Please design the fixed base of a palletizing robot, 300 a year, for dusty halls. Datum: turning axis at the mounting face.

Below: steel plate, flat but for a land inside 550 mm diameter that stands 3 mm proud, with M20 threads at (±250, ±345) and (±345, ±250), 16 mm dowels at (297, 297) and (−297, −297). Above: the reducer's 330 mm carrier sits at z = 185, with twelve M16 on a 250 circle, the first at 15°, screwed from below; its 8 mm grease way opens at (−107, 0). The turret's rim turns at z = 366, 760 across. A 110 mm cable tube rises through the middle with a 130 × 12 seal; its flange sits below at z = 140, four M8 on 160.

Behind: a connector panel at x = −485, M6 at y = ±150, z = 24, 112, 203; its hood, M6 at (−466, ±115), z = 222. A swinging stop pivots at x = −462, z = 245, on a 30 mm pilot with M12, and lands at ±30° under 130 kN. The turret's dog, which strikes it, sweeps from 381 to 411 mm off the axis, down to z = 248. Tilting moment: 20 kN m.

The base joins a heavy tilting load to eight bolts and leaves room for cables, so it is one hollow casting in ductile iron. At 300 a year a sand pattern pays.

The bolts share 20 kN m at about 12 kN each in the worst direction, which M20 carries easily. Four pillars stand between the bolt pockets and lead the drum's load to the foot. The floor is 45 mm thick under the carrier and falls from 43 to 31 mm towards the wall, where cores leave the cable way open to the rear box.

The reducer's seat and the drum's top, at 364, are faced, so the rim runs 2 mm clear. One dowel gets a round hole and the other, 840 mm away, a slot with 4 mm of travel, so both enter. Two lugs beside the stop's pivot are milled where it lands, and take the blow directly. Walls have 1° of draft, and most machined faces 3 mm of stock.

The part in build123d (millimetres):

```python
"""Base."""

import functools
import math
from collections import namedtuple
from build123d import *

STOCK = 3  # machining stock on castings
DRAFT = 1  # degrees
LEAD_IN = 1  # chamfer at the mouth of a bore
SLIP = 0.04  # off the shaft, where it is pushed in by hand
TIGHT = 0.02  # seats of bearings (m5 and N7) and of dowels; a ring that floats has as much play
NEAR, FAR, UP, DOWN, FRONT, BACK = (0, -1, 0), (0, 1, 0), (0, 0, 1), (0, 0, -1), (1, 0, 0), (-1, 0, 0)
PITCH = {3: 0.5, 4: 0.7, 5: 0.8, 6: 1, 8: 1.25, 10: 1.5, 12: 1.75, 16: 2, 20: 2.5, 24: 2}  # coarse threads, but M24 is fine
CORE_HOLE = {3: 2.5, 4: 3.3, 5: 4.2, 6: 5, 8: 6.8, 10: 8.5, 12: 10.2, 16: 14, 20: 17.5, 24: 22}
CLEARANCE = {3: 3.4, 4: 4.5, 5: 5.5, 6: 6.6, 8: 9, 10: 11, 12: 13.5, 16: 17.5, 20: 22}
COUNTERBORE = {5: 10, 6: 11, 8: 15, 10: 18, 12: 20, 16: 26, 20: 33}
TOOLING_D = 8  # holes by which castings are screwed to the machine's plate
ZERO_D = 6  # each axis has a pair of reamed holes, which take a pin or a gauge at its zero, to set the encoder again


def on(x, y, z, way=UP):
    """A place whose z axis points out of the work."""
    return Location(Plane((x, y, z), FAR if way[0] else FRONT, way))


def circle_of(place, pcd, count, phase=0):
    return [place * Rot(0, 0, phase + 360 * k / count) * Pos(pcd / 2, 0, 0) for k in range(count)]


def taper(length):
    """What the draft takes off a wall over this length."""
    return length * math.tan(math.radians(DRAFT))


def polar(r, angle):
    return r * math.cos(math.radians(angle)), r * math.sin(math.radians(angle))


Round = namedtuple("Round", "x y r")  # in an outline: the arc about this centre


def outline(*corners, inset=0.0):
    """A face from corners, anticlockwise: (x, y), (x, y, fillet radius) or Round(centre and radius)."""
    spots = [(Vector(c[0], c[1]), c.r if isinstance(c, Round) else 0) for c in corners]
    lines = []
    for (p, r), (q, s) in zip(spots, spots[1:] + spots[:1]):
        way = (q - p).normalized().rotate(Axis.Z, math.degrees(math.asin((r - s) / (q - p).length)))
        out = Vector(way.Y, -way.X)
        lines.append((p + out * (r - inset), q + out * (s - inset), way, out))
    turns = []
    for c, (centre, r), (_, end, u, m), (start, _, v, n) in zip(corners, spots, lines[-1:] + lines, lines):
        angle = math.atan2(u.cross(v).Z, u.dot(v))
        if r:
            turns.append((end, centre + m.rotate(Axis.Z, math.degrees(angle) % 360 / 2) * (r - inset), start))
            continue
        tip, radius = centre - (m + n) * (inset / (1 + m.dot(n))), c[2] if len(c) > 2 else 0
        if not radius:
            turns.append((tip, None, tip))
            continue
        radius = max(radius - math.copysign(1, angle) * inset, 2 if inset else radius)
        leg = radius * math.tan(abs(angle) / 2)
        turns.append((tip - u * leg, tip + (v - u).normalized() * (math.hypot(radius, leg) - radius), tip + v * leg))
    edges = []
    for (a, middle, b), following in zip(turns, turns[1:] + turns[:1]):
        edges += [Edge.make_three_point_arc(a, middle, b)] if middle is not None else []
        edges += [Edge.make_line(b, following[0])] if (b - following[0]).length > 1e-6 else []
    return Face(Wire(edges))


def box(x0, x1, y0, y1, r=0):
    return [(x0, y0, r), (x1, y0, r), (x1, y1, r), (x0, y1, r)]


def octagon(half, flat, r=0):
    quarter = [(half, flat), (flat, half)]
    return [(x * c - y * s, x * s + y * c, r) for c, s in ((1, 0), (0, 1), (-1, 0), (0, -1)) for x, y in quarter]


PLANES = {"x": lambda at: Plane.YZ.offset(at), "y": lambda at: Plane.XZ.offset(-at), "z": lambda at: Plane.XY.offset(at)}


def slab(corners, axis, low, high, edge=0, parting=None, draft=DRAFT, inset=0.0):
    """An outline drawn out along an axis, with draft from the parting if there is one; edge rounds both ends, or (low end, high end)."""
    if parting is None:
        body = Solid.extrude(PLANES[axis](low) * outline(*corners, inset=inset), Vector(**{axis.upper(): high - low}))
    else:
        levels = [low, *([parting] if low < parting < high else []), high]
        body = Solid.make_loft([PLANES[axis](at) * outline(*corners, inset=inset + abs(at - parting) * math.tan(math.radians(draft))).outer_wire() for at in levels], ruled=True)
    for radius, end in zip(edge if isinstance(edge, tuple) else (edge, edge), (0, -1)):
        if radius:
            body = body.fillet(radius, body.faces().sort_by(getattr(Axis, axis.upper()))[end].edges())
    return body


def drum(place, d, low, high, draft=0):
    """A cylinder about a place's z axis; with draft it narrows toward high."""
    if draft:
        return place * Solid.make_cone(d / 2, d / 2 - (high - low) * math.tan(math.radians(draft)), high - low, Plane.XY.offset(low))
    return place * Solid.make_cylinder(d / 2, high - low, Plane.XY.offset(low))


def revolved(corners, place=Location()):
    """A body of revolution from an outline of (r, z, fillet radius)."""
    return place * Solid.revolve(Plane.XZ * outline(*corners), 360, Axis.Z)


Cut = namedtuple("Cut", "kind at d depth more", defaults=[0])  # more: a face's inner diameter, a flat's height, a bore's lead-in, a slot's travel, a thread's drilled depth


def faced(at, d, inner=0, rise=STOCK):
    return [Cut("face", at, d, rise, inner)]


def rim_faced(at, d, inner):
    """What lies inside the ring stays."""
    return [Cut("rim", at, d, STOCK, inner)]


def flattened(at, width, height):
    return [Cut("flat", at, width, STOCK, height)]


def bored(at, d, depth, lead=True):
    return [Cut("bore", at, d, depth, lead)]


def drilled(places, d, depth):
    return [Cut("drill", p, d, depth) for p in places]


def reamed(places, d, depth):
    return [Cut("ream", p, d, depth) for p in places]


def slot_milled(at, d, depth, travel):
    """Longer by travel along the place's x."""
    return [Cut("slot", at, d, depth, travel)]


def sunk(places, d, depth):
    return [Cut("sink", p, d, depth) for p in places]


def tapped(places, size, depth, drill=0):
    return [Cut("tap", p, size, depth, drill or depth + 3 * PITCH[size]) for p in places]


def cleared(places, size, depth, head=0):
    """Clearance holes through depth, counterbored for the head."""
    return drilled(places, CLEARANCE[size], depth + 1) + (sunk(places, COUNTERBORE[size], head) if head else [])


def cutter(c):
    r, point = c.d / 2, math.tan(math.radians(31))
    if c.kind in ("face", "back face"):
        return drum(c.at, c.d, 0, c.depth + 0.5)
    if c.kind == "rim":
        return revolved(box(c.more / 2, r, 0, c.depth + 0.5), c.at)
    if c.kind == "slot":
        return c.at * slab([Round(c.more / 2, 0, r), Round(-c.more / 2, 0, r)], "z", -c.depth, 1)
    if c.kind == "flat":
        return c.at * slab(box(-r, r, -c.more / 2, c.more / 2), "z", 0, c.depth + 0.5)
    if c.kind == "back lead":
        side = [(0, -c.depth * math.sqrt(3)), (r, -c.depth * math.sqrt(3)), (r + c.depth, 0), (0, 0)]
    elif c.kind in ("bore", "line") and c.more:
        side = [(0, -c.depth), (r, -c.depth), (r, -LEAD_IN), (r + LEAD_IN, 0), (0, 0)]
    elif c.kind == "tap":
        core = CORE_HOLE[c.d] / 2
        side = [(0, -c.more - core * point), (core, -c.more), (core, -c.depth), (r, -c.depth), (r, 1), (0, 1)]
    else:
        side = [(0, -c.depth - r * point * (c.kind in ("drill", "ream"))), (r, -c.depth), (r, 1), (0, 1)]
    return revolved(side, c.at)


def machine(cuts):
    """Takes the features off the part that is being built: faces, then bores, then holes."""
    for kinds in (("face", "rim", "back face"), ("flat",), ("bore", "slot"), ("line", "back lead"), ("sink",), ("drill", "ream", "tap")):
        if tools := [cutter(c) for c in cuts if c.kind in kinds]:
            add(tools, mode=Mode.SUBTRACT)


Reducer = namedtuple("Reducer", "name ratio flange_d body_d carrier_d bore flange height case_bolts carrier_bolts gears grams")
RV1 = Reducer("hollow cycloidal reducer RV-320C-35.61", -35.61, 440, 380, 330, 138, (40, 85), 125, (410, 16, 12, 0), (250, 12, 16, 15), None, (30000, 44000, 4000))
RV4 = Reducer("cycloidal reducer RV-80E-57", 57, 222, 190, 160, 30, (44, 64), 84, (204, 16, 8, 11.25), (135, 6, 10, 30), (42, 31, 66), (4400, 8400, 300))
GREASE_WAYS = {RV1: polar(107, 180), RV4: polar(42, 60)}


def bolts_of(place, pattern):
    pcd, count, _, phase = pattern
    return circle_of(place, pcd, count, phase)


BASE_HALF, BASE_FLAT, FOOT_T, PILLAR_HALF, POCKET_TOP = 380, 275, 30, 155, 105
DRUM_R, DRUM_TOP, DRUM_WALL = 372, 364, 12
RV1_Z, HUB_UNDER = 185, 140  # the carrier's seat, and the seat of its bolts
REAR_X, REAR_HALF, REAR_TOP = -485, 165, 222
REAR_WINDOW = (135, 35, 192)  # half width, from, to
BASE_BOLTS = [(sx * x, sy * y) for x, y in ((250, 345), (345, 250)) for sx in (1, -1) for sy in (1, -1)]  # eight M20
BASE_DOWELS = [(297, 297), (-297, -297)]  # two of 16 in the plate below. The base has a hole for one and a slot for the other, and goes back on them without teaching
DOWEL_TRAVEL = 4
BASE_PARTING, WALL_R, FLOOR_Z = 26, (280, 302), (180, 168)  # the wall under the floor; the floor's top at the hub and at that wall
SOLE_RELIEF, PLATE_FLATS = (95, 6), (210, 217)  # half width and height, under the pillars; angles round the drum
SWING_X = -462
SWING_Z = 245
SWING_HALF = 9
SWING_ANGLE = 30
SWING_NECK = 54
SWING_FLARE = 17
LUG_FROM, LUG_TO, LUG_TOP_Z = 36, 61, 287  # along the stop: it lies on milled iron right behind the dog, and can swing no further
POST_PILOT = 30
POST_PILOT_L = 30
CLIP_BAND = 3.5
AXIS1_BUNDLE = 44  # nine cables and the air hose
PANEL_SCREWS = [(y, z) for y in (-150, 150) for z in (24, 112, 203)]
HOOD_SCREWS = [(-466, y) for y in (-115, 115)]
TUBE_D = 110
TUBE_BOLTS = (160, 4, 8, 45)
TUBE_SEAL = (TUBE_D, 130, 12)
EARTH = on(-385, 0, 165, BACK)  # inside the connector box
BASE_TOOLING = [polar(235, a) for a in (45, 135, 225, 315)]
ZERO1 = (362, 0)
GREASE1 = on(*GREASE_WAYS[RV1], HUB_UNDER, DOWN)  # a tube joins it to the nipple on the connector panel; the outlet is in the turret's deck


def clip_centre(d):
    """Of a harness clip, from its screw: aside, and up from its seat."""
    return d / 2 + CLIP_BAND + 9, d / 2 + CLIP_BAND


def drum_side(angle, z):
    """A place on the base's drafted drum."""
    return Rot(0, 0, angle) * on(DRUM_R - taper(z - POCKET_TOP), 0, z, FRONT) * Rot(-DRAFT, 0, 0)


DRAIN, DRUM_SCREW = drum_side(270, 131), drum_side(222, 116)  # the first empties the gutter under the reducer's seal
BASE_CLIP = on(-235, -clip_centre(AXIS1_BUNDLE)[0], HUB_UNDER - 1, DOWN) * Rot(0, 0, -90)  # the harness's fixed end, under the floor


def lug_faces(side):
    """Where the stop's neck and its flare land; both places lie in the corner between the two."""
    corner = Pos(SWING_X, 0, (SWING_Z + LUG_TOP_Z + 1) / 2) * Rot(0, 0, side * SWING_ANGLE) * Pos(SWING_NECK, side * SWING_HALF)
    return [corner * Rot(0, 0, side * turn) * on(0, 0, 0, (0, -side, 0)) for turn in (0, SWING_FLARE)]


def base_hollow():
    """Under the floor."""
    return revolved([(0, -50), (WALL_R[0] + 3, -50), (WALL_R[0] - 2, HUB_UNDER - STOCK, 20), (0, HUB_UNDER - STOCK)])


def base_way():
    """The cables' way through the connector box."""
    half, low, high = REAR_WINDOW
    return slab(box(-half, half, low, high, 14), "x", REAR_X - 1, -385, parting=REAR_X - 1).fuse(slab(box(-half + 15, half - 15, low + 3, 112, 14), "x", -400, -220, parting=-400))


@functools.cache
def base_casting():
    top_r = DRUM_R - taper(DRUM_TOP - POCKET_TOP)
    inner, wall = top_r - DRUM_WALL, WALL_R[1]
    neck, flare = lug_faces(1)
    nose = [(place * Pos(along, 0, STOCK)).position for place, along in ((neck, LUG_FROM - SWING_NECK), (neck, 0.5), (flare, LUG_TO - SWING_NECK))]
    lug = [*((p.X, p.Y, r) for p, r in zip(nose, (3, 6, 3))), (-411, 80, 60), (-390, REAR_HALF - 7, 4), (-446, REAR_HALF - 7, 4), (-446, 52, 20)]
    with BuildPart() as base:
        add(slab(octagon(BASE_HALF, BASE_FLAT, 12), "z", -STOCK, FOOT_T, (0, 3.5), BASE_PARTING))
        add(revolved([(0, FOOT_T), (wall + 10, FOOT_T), (wall, FOOT_T + 10, 12), (wall, POCKET_TOP, 10), (DRUM_R, POCKET_TOP, 4), (top_r, DRUM_TOP + STOCK), (0, DRUM_TOP + STOCK)]))
        pillars = slab(box(-BASE_HALF + 1, BASE_HALF - 1, -PILLAR_HALF, PILLAR_HALF, 8), "z", 10, 118, (0, 5), BASE_PARTING).cut(slab(box(-360, 360, FOOT_T, POCKET_TOP, 8), "y", -200, 200))
        add([pillars, Rot(0, 0, 90) * pillars])  # between the four bolt pockets; the floor cables pass behind them
        add(slab(box(REAR_X - 20, -270, -REAR_HALF, REAR_HALF), "z", -STOCK, REAR_TOP, (0, 3), BASE_PARTING).split(Plane.YZ.offset(REAR_X)))  # connector box
        add([drum(Pos(SWING_X, 0), 45, REAR_TOP - 5, SWING_Z + STOCK, DRAFT), slab([Round(SWING_X, 0, 20), (-422, -50, 4), (-422, 50, 4)], "z", REAR_TOP - 5, SWING_Z - 5, (0, 2), REAR_TOP - 5)])
        stop_lug = slab(lug, "z", REAR_TOP - 5, LUG_TOP_Z, parting=REAR_TOP - 5, inset=-taper(SWING_Z - REAR_TOP + 5))
        add([stop_lug, stop_lug.mirror(Plane.XZ)])
        add(revolved([(0, RV1_Z + 4), (174, RV1_Z + 4, 3), (178, FLOOR_Z[0], 6), (wall - 2, FLOOR_Z[1], 14), (wall + 8, POCKET_TOP + 15, 10), (inner - taper(DRUM_TOP - POCKET_TOP), POCKET_TOP + 15, 14), (inner, DRUM_TOP + STOCK + 1), (0, DRUM_TOP + STOCK + 1)]), mode=Mode.SUBTRACT)
        add([base_hollow(), drum(on(0, 0, RV1_Z + 5, DOWN), TUBE_D + 4 - 2 * STOCK + 1, 0, 60, DRAFT)], mode=Mode.SUBTRACT)
        add(base_way(), mode=Mode.SUBTRACT)
        for turn in (0, 90, 270):
            add(Rot(0, 0, turn) * slab([(-SOLE_RELIEF[0] - 2, -5), (SOLE_RELIEF[0] + 2, -5), (*SOLE_RELIEF, 3), (-SOLE_RELIEF[0], SOLE_RELIEF[1], 3)], "x", 250, BASE_HALF + 1), mode=Mode.SUBTRACT)
        add([drum_side(angle, 166) * slab(box(-18, 18, -44, 44, 4), "z", -3, 2) for angle in PLATE_FLATS], mode=Mode.SUBTRACT)  # flats for the rating plates
    return base.part


BASE_CUTS = (
    [Cut("sole", on(0, 0, 0, DOWN), 2 * abs(REAR_X) + 70, STOCK)]
    + faced(on(0, 0, HUB_UNDER, DOWN), 290, TUBE_D - 6) + bored(on(0, 0, HUB_UNDER, DOWN), TUBE_D + 4, RV1_Z - HUB_UNDER + 1)
    + bored(on(0, 0, RV1_Z + 4), RV1.carrier_d, 4) + bored(on(0, 0, RV1_Z), *TUBE_SEAL[1:]) + rim_faced(on(0, 0, DRUM_TOP), 2 * DRUM_R, 2 * (DRUM_R - 2 * DRUM_WALL))
    + faced(on(SWING_X, 0, SWING_Z), 46) + bored(on(SWING_X, 0, SWING_Z), POST_PILOT, POST_PILOT_L + 1)
    + [c for side in (1, -1) for place, along, width in zip(lug_faces(side), (-8, 3), (26, 14)) for c in flattened(place * Pos(along, 0), width, LUG_TOP_Z + 1 - SWING_Z)]
    + sunk([BASE_CLIP * Pos(0, 0, 2)], 18, 2) + tapped([BASE_CLIP], 6, 15)
    + drilled([on(x, y, FLOOR_Z[0]) for x, y in BASE_TOOLING], TOOLING_D, FLOOR_Z[0] - HUB_UNDER + 5)
    + cleared(bolts_of(on(0, 0, HUB_UNDER, DOWN), RV1.carrier_bolts), 16, RV1_Z - HUB_UNDER)
    + tapped(bolts_of(on(0, 0, HUB_UNDER, DOWN), TUBE_BOLTS), 8, 16) + tapped([GREASE1], 12, 18, RV1_Z - HUB_UNDER + 1)
    + drilled([on(x, y, 0, DOWN) for x, y in BASE_BOLTS], 22, FOOT_T + 1) + sunk([on(x, y, FOOT_T) for x, y in BASE_BOLTS], 36, 2)
    + reamed([on(*BASE_DOWELS[0], 0, DOWN)], 16 + TIGHT, 19) + slot_milled(on(*BASE_DOWELS[1], 0, DOWN) * Rot(0, 0, -45), 16 + SLIP, 19, DOWEL_TRAVEL) + reamed([on(*ZERO1, DRUM_TOP)], ZERO_D, 15)
    + tapped([on(REAR_X, y, z, BACK) for y, z in PANEL_SCREWS], 6, 12) + tapped([on(x, y, REAR_TOP) for x, y in HOOD_SCREWS], 6, 12)
    + tapped([on(SWING_X, 0, SWING_Z - POST_PILOT_L - 1)], 12, 26) + tapped([DRAIN], 10, 24) + tapped([DRUM_SCREW], 6, 12) + tapped([drum_side(angle, 135) for angle in (-3, 3)], 5, 8)
    + tapped([on(x, taper(92 - BASE_PARTING) + 1 - BASE_HALF, 92, NEAR) for x in (-26, 26)], 5, 8) + tapped([on(-458, taper(z - BASE_PARTING) - REAR_HALF, z, NEAR) for z in (112, 188)], 6, 10) + tapped([EARTH], 6, 13)
)

with BuildPart() as base:
    add(base_casting())
    split(bisect_by=Plane.XY, keep=Keep.TOP)  # the mounting face
    machine(BASE_CUTS)

result = base.part
```
